A camera's tilt gear has 1.4° of play, which shows in the picture. We want a small torsion spring that keeps the teeth on one flank: at least 0.9 mN m everywhere, and no more than about 3, so that the servo hardly notices.

Seen from outside, with angles anticlockwise from the line between gear and pinion:

- The spring sits on the gear's 5 mm hub, between the gear's face and a cap 2.45 mm further out.
- A 1.2 mm peg on the gear stands 4.56 mm from the axis at 130°.
- A fixed rib with a rounded end of 0.6 mm radius stands 8.65 mm from the axis at -41°.

These places are for the camera looking level. From there it turns 10° anticlockwise, which relaxes the spring, and 90° clockwise, which winds it up. Both stops must press on the outer sides of the legs. Damp air is possible. We use 100,000 a year.

Torque should change little over 100° of travel, so the spring must be soft and already wound when fitted. I use 0.3 mm wire; fitted, with the camera level, the coil has a mean radius of 3 mm and 3.25 turns. Its rate is 190,000 x 0.3⁴ / (10.8 x 6 x 3.25) = 7.3 N mm a turn, or 0.02 mN m per degree.

Wound up by 60° at level, it gives 1.0 mN m at one end of travel and 3.0 at the other. The bending stress there is 32 x 3 / (π x 0.3³) = 1,130 MPa, which hard-drawn stainless spring wire bears; it also resists damp.

Fully wound, the coil shrinks to about 5.3 mm inside and still clears the 5 mm hub. At 0.32 mm pitch the turns barely part, and the coil takes 1.3 of the 2.45 mm. Two straight legs leave along the tangent: 3.4 mm to reach the gear's peg and 9 mm to reach the fixed rib.

The part in FreeCAD (millimetres):

```python
"""Tilt spring, drawn as fitted with the camera level: already wound up by 60°, not in its free shape.

z is the gear's axis and points outward, with the gear's outer face at z = 14.55; x points to the pinion.
"""

import FreeCAD as App
import Part
from FreeCAD import Vector

YOKE_X = 11.55
YOKE_T = 1.1
GEAR_W = 1.8
BIAS_R = 3
BIAS_WIRE = 0.3
BIAS_PITCH = 0.32
BIAS_TURNS = 3.25
BIAS_LEGS = (3.4, 9)
BIAS_EXIT = -105
GEAR_X = YOKE_X + YOKE_T + 0.1
BIAS_START, BIAS_X = BIAS_EXIT - 360 * BIAS_TURNS, GEAR_X + GEAR_W + BIAS_WIRE / 2 + 0.02


def bias_path():
    """The spring's wire, from the tip of its short leg."""
    helix = Part.makeHelix(BIAS_PITCH, BIAS_PITCH * BIAS_TURNS, BIAS_R)
    helix.rotate(Vector(0, 0, 0), Vector(0, 0, 1), BIAS_START)
    helix.translate(Vector(0, 0, BIAS_X))
    coil = helix.Edges[0]
    first, last = coil.FirstParameter, coil.LastParameter
    start, end = coil.valueAt(first), coil.valueAt(last)
    return [
        Part.makeLine(start - coil.tangentAt(first) * BIAS_LEGS[0], start),
        coil,
        Part.makeLine(end, end + coil.tangentAt(last) * BIAS_LEGS[1]),
    ]


def wire_section(run):
    """The wire's round section at the start of a run, square to it."""
    along = run.tangentAt(run.FirstParameter)
    outward = along.cross(Vector(0, 0, 1))
    circle = Part.makeCircle(BIAS_WIRE / 2)
    circle.Placement = App.Placement(
        run.valueAt(run.FirstParameter),
        App.Rotation(outward, along.cross(outward), along, "ZXY"),
    )
    return Part.Wire([circle])


path = bias_path()
runs = []
for run in path:
    section = wire_section(run)
    if isinstance(run.Curve, (Part.Line, Part.LineSegment)):
        runs.append(Part.Face(section).extrude(run.tangentAt(run.FirstParameter) * run.Length))
    else:
        runs.append(Part.Wire([run]).makePipeShell([section], True, True))

short_leg, coil, long_leg = runs
spring = short_leg.fuse(coil).fuse(long_leg).removeSplitter()

result = spring
Part.show(result)
```
